A gauge's pointer has to be fixed to its spindle at any angle, because zero is set during calibration by where the pointer is put on. This part connects the two. Heights are from the dial's face. The spindle comes up through a 3 mm hole in the dial and ends at 1.7 mm, where it is 0.84 mm thick; downward it thickens by 1 in 20. The pointer is 0.4 mm sheet with a 2.6 mm hole, and its underside must run at 2.1 mm. The window starts at 4.6 mm. Nothing may slip or rub while a pump shakes the gauge, in glycol from -20 to +60 °C. Only the light pointer loads the joint. The yearly quantity is 20,000.

A matching taper grips at any angle, so zero can be set simply by pressing the hub on. The bore narrows by 1 in 20, like the spindle, and is 0.004 mm tighter, which takes 0.08 mm of push. It is 2.4 mm deep while the spindle enters 1.6 mm, so the tapers wedge before the spindle's end can bottom.

A 1.8 mm pipe surrounds the lower bore and reaches down to 0.1 mm above the dial. It gives the spindle its length of grip, and is narrower than the dial's hole, so it cannot rub there.

The pointer sits on a 2.6 mm shank between a 4.5 mm head and a 3.2 mm lip. The lip is staked after the pointer is on, since it would not pass through the hole. The head's top stays 1.2 mm below the window.

I cold head it from nickel silver, which forms well and doesn't rust. The punch shapes the tapered bore in the same operation, so nothing is reamed.

The part in build123d (millimetres):

```python
"""Pointer hub. Z runs toward the window from the pointer's underside, which is 2.1 above the dial's face."""

from build123d import *

POINTER_T = 0.4
HUB_D, HUB_SHANK, HUB_LIP, HUB_LIP_H, HUB_PIPE, HUB_Z = 4.5, 2.6, 3.2, 0.3, 1.8, (-2, 1.3)
SPINDLE_D, SPINDLE_TAPER, SPINDLE_GRIP, HUB_TIGHT = 1, 1 / 20, 1.6, 0.004  # hub and spindle wedge on the same taper


def turned(outline, axis=Axis.Z, mode=Mode.ADD, blends=(), radius=1):
    """Revolves an outline, closed to its axis, into the part being built; blends are the corners to round."""
    plane = Plane.YX if axis == Axis.X else Plane.XY if axis == Axis.Y else Plane.XZ
    ends = [(0, at) for d, at in (outline[-1], outline[0]) if d]
    with BuildSketch(plane) as half:
        Polygon(*[(d / 2, at) for d, at in outline], *ends, align=None)
        for d, at in blends:
            fillet(half.vertices().sort_by_distance((d / 2, at))[0], radius)
    revolve(half.sketch, axis, mode=mode)


HUB_HEAD = [(HUB_SHANK, POINTER_T), (HUB_D, POINTER_T), (HUB_D, HUB_Z[1])]
HUB_BORE = [(SPINDLE_D - HUB_TIGHT - (SPINDLE_GRIP + z - HUB_Z[0]) * SPINDLE_TAPER, z) for z in (HUB_Z[0], POINTER_T)]

with BuildPart() as hub:
    turned([(HUB_PIPE, HUB_Z[0]), (HUB_PIPE, -HUB_LIP_H), (HUB_LIP, -HUB_LIP_H), (HUB_LIP, 0), (HUB_SHANK, 0), *HUB_HEAD])
    turned(HUB_BORE, mode=Mode.SUBTRACT)

result = hub.part
```
